- Two angular-contact bearings, 100 × 140 × 20 mm, stand back to back on a hollow shaft of a calibration table. This piece keeps their inner rings apart.
- Shaft: 100.01 mm, with a shoulder as datum. The first bearing stands against it.
- An 18 mm lock nut closes the stack. A motor hub begins 91 mm from the shoulder.
- The inner rings' end faces reach from the shaft to 112.4 mm diameter; beyond that run cage and balls.
- A second ring, made to the same length as this one, parts the outer rings. The bearings' 750 N preload is ground into them and must not change when the nut is tightened.
- Worst load on the pair: 370 N m of tilting, from an overhung table at full speed.
- Greased, indoors, 60 needed a year.

Length is the real choice here. Tilting is carried as a couple between the bearings. Side by side, their centres are only 20 mm apart. A 30 mm spacer moves the centres to 50 mm, so tilting loads each by at most 370 / 0.050 = 7.4 kN; the slanted ball contacts lengthen the lever further. Stack and nut then end at 88 mm, 3 mm short of the hub.

The outside is 112 mm, which covers nearly the whole end face of the inner ring and stays clear of the cage. The bore is 100.1 mm, so the ring slides over the shaft and leaves centring to the bearings.

The material is C45 steel, turned, with both ends ground. Spacer and outer ring are ground to one length within 0.002 mm, because any difference goes straight into the preload. Edges have 0.5 mm chamfers, so no burr holds the faces apart.

The part in CadQuery (millimetres):

```python
"""Small inner spacer; z = 0 is its end against the first bearing, 20 mm from the shaft's shoulder."""

import math
import cadquery as cq

PILOT_PLAY = 0.1

# axes 2 and 3: bearings 71920
bore = 100
outside = 140
spacer = 30
ball = 12.7
edge = 0.5


def ring_faces():
    """Diameters at which the bearing's inner and outer rings end toward the balls."""
    pitch = (bore + outside) / 2
    return pitch - 0.6 * ball, pitch + 0.6 * ball


def shoulder_d():
    return math.floor(ring_faces()[0])


def inner_spacer():
    """The bearings come as a matched back-to-back set with its preload ground in; spacers of one length, within 0.002, keep it as the nut closes the inner rings."""
    return (
        cq.Workplane("XY")
        .circle(shoulder_d() / 2)
        .circle((bore + PILOT_PLAY) / 2)
        .extrude(spacer)
        .edges("%CIRCLE")
        .chamfer(edge)
    )


result = inner_spacer()
```
